This arm of a hand-held fruit pitter holds the fruit and forms one handle. Datum: pivot axis and inner face, fruit end toward +y.

- Second arm: lies on the inner face and swings from 42° open to 3.35° past locked. Its 5.8 mm punch follows a 60 mm arc, ending 25.35° left of +y. Locked, its foot ends at (−3.2, −109.3). Open, its edges pass through (9.9, −3.9)–(7.5, −5.5) and (−9.8, 4)–(−7.4, 5.4); stop it there.
- Pivot: 4 mm shank, 5.92 mm shoulder on the inner face, M4 nut seated 7.1 mm out.
- Spring: locked, 12.1 mm coil, 9.3 mm bore, 4.5 mm deep; open, the coil grows to 12.4 mm; its 1.4 mm leg leaves at 117° and runs toward 27°.
- Storage ring: 14.6 mm inside, 1.1 mm wire, hung at (−8.8, −102.3).

Fruit is 15 to 28 mm, stones up to 10 mm. Pitting takes 80 N; the hardest grip is 200 N. Expect acid juice. 100,000 a year.

Cup, lever and handle carry one load path, so they are one die casting in aluminium A380. Its copper is too high for acid food, and a low-copper alloy must replace it before sale.

The cup's axis is tilted 15°, which puts mouth and exit centres 60.3 and 59.5 mm from the pivot, close to the punch's arc. Inside, it tapers from 25.4 to 14.4 mm, so small fruit seats deep and one slide can draw out. The exit is 11.5 mm, for 10 mm stones.

Round the pivot, a pocket 13.2 mm across and 4.7 mm deep takes the coil, with a slot for its leg. The 4.1 mm bore is drilled; the nut's seat is cast.

Two dogs, 2.2 mm high, stand where the other arm's edges arrive. The foot turns inward to meet its partner and carries a hook, whose nose points outward to keep the ring on.

CAD program (CadQuery, mm):

```python
"""Cup arm."""

import cadquery as cq
from math import atan, cos, degrees, radians, sin, tan

PLATE_T = 5.5
PLATE_DRAFT, EDGE_R = 4, 0.6
BACK_EDGE = [(-13.3, 31.5), (-11.8, 17.5), (-9.4, 1.5), (-2.7, -14.2), (1.9, -23.8), (9.1, -41), (13.9, -55), (17.8, -73)]
FRONT_EDGE = [(20.8, -73), (19, -48), (15.1, -24), (13, -15), (8.8, 0), (5.2, 9.5), (0.5, 23.5), (-3.1, 34)]
NECK_BACK, NECK_FRONT = [(-13.9, 48)], [(-3.9, 39), (-3.4, 50)]
LAND = [(-7.6, -3), (-6.8, -6.6), (-0.4, -20.4), (3, -24), (3, -14), (-2, -9)]  # a raised flat on the cup arm's back edge
CUP_GATE = (11, 10.9)
FOOT_X, FOOT_Y = 3.2, -109.3
SHUT_ANGLE = round(2 * degrees(atan(FOOT_X / -FOOT_Y)), 2)  # closing stop: the ends of the feet meet flat
GRIP = [(10.8, -17, 16, 4, 10), (13, -25, 15, 4.3, 11.3), (15.4, -34.5, 13, 4.7, 11.9), (17.4, -45, 9, 5.3, 12),
        (18.9, -58, 4, 5.9, 12), (19.5, -72, 0, 6, 12), (18.7, -86, -5, 5.9, 12), (17.4, -96, -9, 5.8, 12),
        (16.2, -102, -15, 5.9, 11.8), (15.1, -105.6, -29, 6, 11.5), (13.5, -107.9, -52, 5.6, 11), (11.2, -109, -76, 4.5, 9.8),
        (8.3, FOOT_Y, -88, 3.7, 7.8), (5.5, FOOT_Y, -90, 3.1, 5.6), (3.9, FOOT_Y, -89, 2.4, 3.9),
        (FOOT_X, FOOT_Y, SHUT_ANGLE / 2 - 90, 1.5, 2.4)]
GRIP_BLEND_R = 1
SHOULDER_AT, SHOULDER_TURN, SHOULDER_CUT = (11.3, -19), 14, 8
HUB_D, HUB_H, HUB_DRAFT, HUB_BLEND_R = 17.4, 6.8, 3, 0.6
STEP_D, STEP_H, STEP_LEAN, STEP_R = 13, 7.6, 0.25, 0.3
SEAT_D, SEAT_H = 11, 7.1
BORE_D = 4.1
BORE_CHAMFER = 0.2
AXIAL_PLAY = 0.2  # between the inner faces: the shoulder is so much longer than the punch arm is thick
SPRING_WIRE = 1.4
SPRING_D = 10.7
SPRING_PITCH = 1.6
SPRING_TURNS = 4.85
ARBOR_D, POCKET_D, POCKET_DEPTH, POCKET_DRAFT, POCKET_R = 8.4, 13.2, 4.7, 4.5, 0.5  # the arbor backs each leg at its root
LEG_ANGLE = (90 - 180 * SPRING_TURNS) % 180  # where a leg leaves the coil, the same in both arms
SLOT_W, SLOT_L, SLOT_AT = 2.4, 5, 3.3
DOGS = [[(9.9, -3.9), (7.5, -5.5), (8.4, -10.5), (11.2, -9.8)], [(-9.8, 4), (-7.4, 5.4), (-7.8, 10.4), (-10.6, 10)]]
DOG_H, DOG_DRAFT, DOG_R = 2.2, 3, 0.4
MOUTH_AT, CUP_TILT = (-1.7, 60.3), 15
CUP_L, MOUTH_D, BELLY_D, BASE_D, EXIT_D = 24, 27.8, 25, 17, 11.5
RIM_R, NECK_BLEND_R = 0.7, 2
CROWN = 0.3  # the end faces of the cup are slightly conical, for draft
CUP_WALL, FRUIT_SEAT_D, FRUIT_SEAT_H, EXIT_LAND, EXIT_DRAFT = 2, 14.4, 2.5, 0.8, 8
LIP = 1.2  # the wall thins to the mouth, so that a large cherry sinks in toward the punch's path
CUP_RIB_AT, CUP_RIB_L, CUP_RIB_D = (-8.8, 33), 14.5, 8.5  # behind the neck
RIB_BULGE = 0.4
HOOK = [(6.6, FOOT_Y), (6.6, -103.7), (9.6, -104.4), (10, -101.5), (3.8, -100.4), (3.8, FOOT_Y)]
HOOK_T, HOOK_R, HOOK_EDGE_R = 3, 1.2, 1
MOUTH = cq.Plane((*MOUTH_AT, 0), (cos(radians(CUP_TILT)), sin(radians(CUP_TILT)), 0), (0, 0, 1))  # x points out of the cup
SPRING_H = SPRING_TURNS * SPRING_PITCH
LEG_WALL = (SPRING_D + SPRING_WIRE) / 2 + (SPRING_H - AXIAL_PLAY) / 2 * tan(radians(POCKET_DRAFT))  # the leg bears on it


def rounded(points, radius, corners=None):
    """A polygon with all or some of its corners rounded."""
    outline = cq.Wire.makePolygon([cq.Vector(*p) for p in points], close=True)
    return cq.Sketch().face(outline).vertices(corners).fillet(radius)


def gate_flat(direction, distance):
    """All that lies beyond the flat."""
    return (
        cq.Workplane("YZ", origin=(distance, 0, 0))
        .rect(300, 300)
        .extrude(50)
        .rotate((0, 0, 0), (0, 0, 1), direction)
    )


def make_plate(back, front):
    """The flat part of an arm; back and front end its two edges at the jaw."""
    outlines = []
    for z in (0, PLATE_T):
        inset = z * tan(radians(PLATE_DRAFT))
        a = [(x + inset, y) for x, y in back + BACK_EDGE]
        b = [(x - inset, y) for x, y in FRONT_EDGE + front]
        outlines.append(
            cq.Workplane("XY", origin=(0, 0, z))
            .spline(a)
            .lineTo(*b[0])
            .spline(b[1:], includeCurrent=True)
            .close()
            .val()
        )
    plate = cq.Workplane(obj=cq.Solid.makeLoft(outlines, True))
    return plate.edges(">Z").filter(lambda edge: edge.Length() > HUB_D).fillet(EDGE_R)


def make_grip():
    """The oval rim of a handle, from its sloping shoulder round to the tip of its foot."""
    sections = []
    for x, y, heading, thickness, breadth in GRIP:
        along = (sin(radians(heading)), -cos(radians(heading)), 0)
        section = cq.Workplane(cq.Plane((x, y, 0), (0, 0, 1), along)).ellipse(breadth / 2, thickness / 2)
        sections.append(section.val())
    cut = SHOULDER_CUT
    shoulder = (
        cq.Workplane("YZ")
        .polyline([(0, 0), (-cut, -cut), (cut, -cut), (cut, cut), (-cut, cut)])
        .close()
        .extrude(cut, both=True)
        .rotate((0, 0, 0), (0, 0, 1), SHOULDER_TURN)
        .translate((*SHOULDER_AT, 0))
    )
    return cq.Workplane(obj=cq.Solid.makeLoft(sections)).cut(shoulder)


def make_pocket():
    """A slot for one leg of the spring, and room for half its coil round an arbor."""
    lean = POCKET_DEPTH * tan(radians(POCKET_DRAFT))
    slot = (
        cq.Workplane("XY", origin=(LEG_WALL - SLOT_W / 2, -SLOT_AT, 0))
        .placeSketch(cq.Sketch().rect(SLOT_W, SLOT_L).vertices().fillet(2 * POCKET_R))
        .extrude(POCKET_DEPTH, taper=POCKET_DRAFT)
        .faces(">Z")
        .edges()
        .fillet(POCKET_R)
        .rotate((0, 0, 0), (0, 0, 1), LEG_ANGLE)
    )
    groove = rounded(
        [(ARBOR_D / 2, 0), (POCKET_D / 2, 0), (POCKET_D / 2 - lean, POCKET_DEPTH), (ARBOR_D / 2 + lean, POCKET_DEPTH)],
        POCKET_R, ">Y")
    return slot.union(cq.Workplane("XZ").placeSketch(groove).revolve(360, (0, 0, 0), (0, 1, 0)))


def make_lever(back, front):
    """What both arms share: plate, grip, stepped pivot boss and spring pocket."""
    lever = make_plate(back, front).union(make_grip())
    # the long seam between the inner face and the back of the grip
    lever = lever.edges(cq.selectors.NearestToPointSelector((13.5, -42.5, 0))).fillet(GRIP_BLEND_R)
    hub = rounded(
        [(0, 0), (HUB_D / 2, 0), (HUB_D / 2 - HUB_H * tan(radians(HUB_DRAFT)), HUB_H), (STEP_D / 2 + STEP_LEAN, HUB_H),
         (STEP_D / 2, STEP_H), (SEAT_D / 2 + STEP_LEAN, STEP_H), (SEAT_D / 2, SEAT_H), (0, SEAT_H)],
        STEP_R, "not (<X or <Y)")
    lever = lever.union(cq.Workplane("XZ").placeSketch(hub).revolve(360, (0, 0, 0), (0, 1, 0)))
    # where the hub meets the plate, above the inner face
    r = HUB_D / 2
    lever = lever.edges(cq.selectors.BoxSelector((-r, -r, 0.1), (r, r, PLATE_T + 0.1))).fillet(HUB_BLEND_R)
    return lever.cut(make_pocket())


def make_rib(at, length, width):
    """A pointed half-round rib on the inner face, from its point toward the jaw's end."""
    return (
        cq.Workplane("XY", origin=(*at, 0))
        .sagittaArc((width / 2, length), -RIB_BULGE)
        .lineTo(0, length)
        .close()
        .revolve(180, (0, 0, 0), (0, 1, 0))
    )


def make_dog(corners):
    """A low block on the inner face; its first side lies along the punch arm's edge when the tool is open."""
    return cq.Workplane("XY").placeSketch(rounded(corners, DOG_R)).extrude(DOG_H, taper=DOG_DRAFT).mirror("XY")


def make_cup():
    """The outside of the cup, still solid."""
    outline = (
        cq.Workplane("XY")
        .moveTo(-CROWN, MOUTH_D / 2)
        .threePointArc((-CUP_L / 2, BELLY_D / 2), (CROWN - CUP_L, BASE_D / 2))
        .lineTo(-CUP_L, EXIT_D / 2)
        .lineTo(-CUP_L, 0)
        .lineTo(0, 0)
        .lineTo(0, MOUTH_D / 2 - LIP)
        .close()
        .val()
    )
    # both ends of the curved wall are rounded
    cup = cq.Sketch().face(outline).vertices(">Y or >>Y[-3]").fillet(RIM_R)
    return cq.Workplane(MOUTH).placeSketch(cup).revolve(360, (0, 0, 0), (1, 0, 0))


def make_cup_hollow():
    """The inside of the cup: a taper that centres the fruit, and a bevelled seat round the exit."""
    land_r = EXIT_D / 2 + EXIT_LAND * tan(radians(EXIT_DRAFT))
    return (
        cq.Workplane(MOUTH)
        .moveTo(0, MOUTH_D / 2 - LIP)
        .threePointArc((-CUP_L / 2, BELLY_D / 2 - CUP_WALL - CROWN), (FRUIT_SEAT_H - CUP_L, FRUIT_SEAT_D / 2))
        .lineTo(EXIT_LAND - CUP_L, land_r)
        .lineTo(-CUP_L, EXIT_D / 2)
        .lineTo(-CUP_L, 0)
        .lineTo(0, 0)
        .close()
        .revolve(360, (0, 0, 0), (1, 0, 0))
    )


def make_hook():
    return (
        cq.Workplane("XY")
        .placeSketch(rounded(HOOK, HOOK_R, "not <Y"))
        .extrude(HOOK_T / 2, taper=PLATE_DRAFT)
        .faces(">Z")
        .edges("not <Y")
        .fillet(HOOK_EDGE_R)
        .mirror("XY", union=True)
    )


drilled = True

arm = make_lever(NECK_BACK, NECK_FRONT)
arm = arm.union(cq.Workplane("XY").polyline(LAND).close().extrude(PLATE_T, taper=PLATE_DRAFT))

# the neck runs into the cup above the inner face, the rib below it
arm = arm.union(make_cup())
arm = arm.edges(cq.selectors.BoxSelector((-16, 42, 0.1), (0, 50, PLATE_T + 0.1))).fillet(NECK_BLEND_R)
arm = arm.union(make_rib(CUP_RIB_AT, CUP_RIB_L, CUP_RIB_D))
arm = arm.edges(cq.selectors.BoxSelector((-14, 42, -5), (-4, 50, -0.1))).fillet(NECK_BLEND_R)
arm = arm.cut(make_cup_hollow())

arm = arm.union(make_hook())
for corners in DOGS:
    arm = arm.union(make_dog(corners))
arm = arm.cut(gate_flat(*CUP_GATE))
if drilled:
    inner_face = cq.Workplane(cq.Plane((0, 0, 0), (1, 0, 0), (0, 0, -1)))
    arm = arm.copyWorkplane(inner_face).cskHole(BORE_D, BORE_D + 2 * BORE_CHAMFER, 90, STEP_H)

result = arm
```
